A laminated magnet core, 78 mm long and 36 mm thick, is held between two of these pieces, which seat it on a casting. Two such cores face each other across a 0.5 mm air gap, so nothing may creep. Heights count from the seat.

- The core pulls with 700 N peak, 100 times a second, shared by its two pieces.
- Two screws with 5 mm fitted shoulders, 60 mm long, pass through the core and both pieces. Each has a 1 mm washer under its head and an M4 nut with a washer at the far end. Their centres are 65 mm apart nominally, up to 0.5 mm more or less, and lie 6.5 mm from the core's back.
- The core's back must hang clear of the casting by 0.5 mm.
- Two M6 screws come through the casting, 33 mm apart and central, and reach 10 to 11.5 mm past the seat.
- The coil begins 13.5 mm above the seat.
- Needed: 800 a year.

With 12 mm on each side of the core, the stack is 36 + 2 × 12 = 60 mm thick. The shoulders reach 60 − 1 = 59 mm into it, so they bear in both pieces, and the nuts clamp the stack, not the shoulders' ends. Bright 12 mm square C45 bar thus fits as bought. It is sawn to the core's 78 mm length, and 12 mm of height stays below the coil.

The pull must not rest on friction. One 5 mm fitted hole locates the core and carries shear. The other opening is a slot 5 mm wide and 6 mm long: still tight in the direction of the pull, but free by 0.5 mm either way along the bar for the pitch error. Each shoulder is sheared at two faces, so the stress is 700 / (4 × 19.6) = 9 MPa.

Both openings lie 7 mm above the seat, which lifts the core's back by the required 0.5 mm. They are cut in one set-up, measured from that seat. Their entry side has a 0.3 mm chamfer to lead in the shoulders. The two M6 threads go right through, so the screws can't bottom.

CAD program (FreeCAD, mm):

```python
"""Core bar. It is seated on z = 0; the fitted bolts enter from -y."""

import FreeCAD as App
import Part
from FreeCAD import Vector

MOUTH = 0.4                                         # lead-in of a tapped hole
CORE_L = 78
CORE_LEG = 13
CORE_HOLES = 65
BAR_W, BAR_H, PULL_X = 12, 12, 16.5
FIT_D = 5
FIT_MOUTH = 0.3
FIT_SLOT = 1
CORE_LIFT = 0.5
FIT_Z = CORE_LIFT + CORE_LEG / 2

bar = Part.makeBox(CORE_L, BAR_W, BAR_H, Vector(-CORE_L / 2, -BAR_W / 2, 0))
for x in (-PULL_X, PULL_X):
    bar = bar.cut(Part.makeCylinder(6 / 2, BAR_H, Vector(x, 0, 0)))
    bar = bar.cut(Part.makeCone(6 / 2 + MOUTH, 0, 6 / 2 + MOUTH, Vector(x, 0, 0)))

bar = bar.cut(Part.makeCylinder(FIT_D / 2, BAR_W, Vector(-CORE_HOLES / 2, -BAR_W / 2, FIT_Z), Vector(0, 1, 0)))

r = FIT_D / 2
x0 = CORE_HOLES / 2 - FIT_SLOT / 2
x1 = CORE_HOLES / 2 + FIT_SLOT / 2
y = -BAR_W / 2
a, b = Vector(x0, y, FIT_Z - r), Vector(x1, y, FIT_Z - r)
c, d = Vector(x1, y, FIT_Z + r), Vector(x0, y, FIT_Z + r)
slot = Part.Wire([
    Part.LineSegment(a, b).toShape(),
    Part.Arc(b, Vector(x1 + r, y, FIT_Z), c).toShape(),
    Part.LineSegment(c, d).toShape(),
    Part.Arc(d, Vector(x0 - r, y, FIT_Z), a).toShape(),
])
bar = bar.cut(Part.Face(slot).extrude(Vector(0, BAR_W, 0)))

front = min(bar.Faces, key=lambda f: f.CenterOfMass.y)
mouths = [e for w in front.Wires if not w.isSame(front.OuterWire) for e in w.Edges]
bar = bar.makeChamfer(FIT_MOUTH, mouths)

result = bar
Part.show(result)
```
